We need a knob for the thermostat of a commercial waffle iron, turned with greasy fingers through 270 degrees, 3,000 a year. Distances are from the steel front panel. The spindle is 6 mm thick, flatted to 4.6 over its last 12 mm, and ends 21.5 mm out; at "off" its flat faces up and the knob must point down. A bought spring sleeve, 0.3 mm thick and 10 long, goes between spindle and knob and bites into the knob's bore. Around the axis lies a fixed scale ring with a 43 mm bore, its top 7 mm out. Inside the ring two screw heads reach 5.1 mm out and 18 mm from the axis. The knob has to come off for service.

Injection-moulded PA6 is tough enough for the sleeve's barbs to bite without cracking the hub. The knob is a hollow cup, 41 mm across and 18.5 high, with walls of 2 mm and a draft of 1.5 degrees.

Its edge stops 5 mm from the panel. That sinks it 2 mm into the scale ring, with about 0.9 mm of gap all round, and the 37 mm hollow passes over the screw heads.

Inside, an 11 mm hub hangs 10 mm down from the top. Its D-shaped bore is 6.6 mm across and 5.2 over the flat, the spindle plus the sleeve, so the knob fits only one way round. A sunk dot opposite the flat is the pointer. The face has a shallow dish, 0.5 mm deep, and a 1 mm rounded edge.

CAD program (CadQuery, mm):

```python
"""Temperature knob, drawn at "off".

z = 0 is its open edge, 5 mm out from the steel panel; +z points away from the panel, +y up.
"""

import math

import cadquery as cq

SPINDLE_D = 6
SPINDLE_FLAT = 4.6
SLEEVE_T = 0.3
KNOB_WALL, HUB_D, HUB_L = 2, 11, 10
KNOB_D, KNOB_H, DISH_D, DISH_H = 41, 18.5, 20, 0.5
ENGRAVE = 0.4


def flatted(more=0, z=0):
    """The section of a standard spindle."""
    r = (SPINDLE_D + more) / 2
    y = SPINDLE_FLAT + more / 2 - SPINDLE_D / 2
    x = math.sqrt(r**2 - y**2)
    return (
        cq.Workplane("XY", origin=(0, 0, z))
        .moveTo(-x, y)
        .threePointArc((0, -r), (x, y))
        .close()
        .val()
    )


def knob_bore():
    """Hangs from z = 0: the seat of the spring clip."""
    more = 2 * SLEEVE_T
    flare = 2 * HUB_L * math.tan(math.radians(0.55))
    bore = cq.Solid.makeLoft([flatted(more), flatted(more + flare, -HUB_L)], True)
    return cq.Workplane(obj=bore)


knob = (
    cq.Workplane("XY")
    .circle(KNOB_D / 2)
    .extrude(KNOB_H, taper=1.5)
    .faces(">Z")
    .edges()
    .fillet(1)
)
cavity = (
    cq.Workplane("XY")
    .circle(KNOB_D / 2 - KNOB_WALL)
    .extrude(KNOB_H - KNOB_WALL, taper=1.5)
    .faces(">Z")
    .edges()
    .fillet(0.8)
)
hub = cq.Workplane(
    obj=cq.Solid.makeCone(
        HUB_D / 2 - 0.3, HUB_D / 2, HUB_L, pnt=cq.Vector(0, 0, KNOB_H - KNOB_WALL - HUB_L)
    )
)
knob = knob.cut(cavity).union(hub).cut(knob_bore().translate((0, 0, KNOB_H - KNOB_WALL)))

ball = (DISH_D**2 / 4 + DISH_H**2) / (2 * DISH_H)
dish = (  # a shallow dish in its face
    cq.Workplane("XY")
    .sphere(ball)
    .rotate((0, 0, 0), (1, 0, 0), 90)
    .translate((0, 0, KNOB_H - DISH_H + ball))
)
pointer = (  # pointer
    cq.Workplane("XY", origin=(0, 3.5 - KNOB_D / 2, KNOB_H))
    .circle(0.8)
    .extrude(-ENGRAVE)
)

result = knob.cut(dish).cut(pointer)
```
